- Function: lock a round sleeve against turning, and let it go again with half a turn of one screw.
- The sleeve is 51.96 mm in diameter, of ductile iron.
- This part slides in an 18 mm reamed bore that crosses the sleeve at right angles. The two axes pass 30.5 mm apart, so the bore cuts into the sleeve's space.
- Datum: the point on the bore's axis nearest the sleeve's axis. The bore runs from 5 mm to its open end at 33.5 mm, and nothing may stick out.
- An M6 × 55 screw comes along the bore's axis from the closed side. It is tightened to 5 N m and pulls this part towards the datum.
- The grip must not mark the sleeve.
- Needed yearly: 300.

A screw pressed straight against the sleeve would dent it. Here a plug with a hollow flank is pulled along its bore until the hollow wedges on the sleeve, over an area of matching radius.

The plug is 17.96 mm in diameter, for a free slide, and 23 mm long. In place it lies from 9 to 32 mm, 1.5 mm below the bore's mouth and 4 mm clear of its floor, so there is travel left to tighten. The flank is milled to the sleeve's own radius, 25.98 mm.

The M6 thread runs through the whole length. At the hollow's deepest point 3.1 mm of metal remains beside it. At 5 N m the screw pulls about 5 / (0.2 × 0.006) = 4.2 kN.

Free-cutting steel suits a part that is mostly turning and threading. It is tumbled, so the hollow's edges do not scratch, and blackened.

The model, in CadQuery:

```python
"""Cotter. Its screw, worked from the bore's closed side, draws the hollow flank against the sleeve.
z = 0 is the plug's inner end, 9 mm from the datum; +z points to the bore's open end."""

import cadquery as cq

PLAY = 0.04
SLEEVE_D = 52
COTTER_AT = (-30.5, -35)
COTTER_D = 18
COTTER_Y = (9, 32)

COTTER_L = COTTER_Y[1] - COTTER_Y[0]

sleeve = (
    cq.Workplane("XZ", origin=(-COTTER_AT[0], 0, -COTTER_Y[0]))
    .circle((SLEEVE_D - PLAY) / 2)
    .extrude(15, both=True)
)

cotter = (
    cq.Workplane("XY")
    .circle((COTTER_D - PLAY) / 2)
    .extrude(COTTER_L)
    .faces(">Z")
    .chamfer(0.5)
    .faces(">Z")
    .workplane(origin=(0, 0, COTTER_L))
    .hole(6)
    .cut(sleeve)
)

result = cotter
```
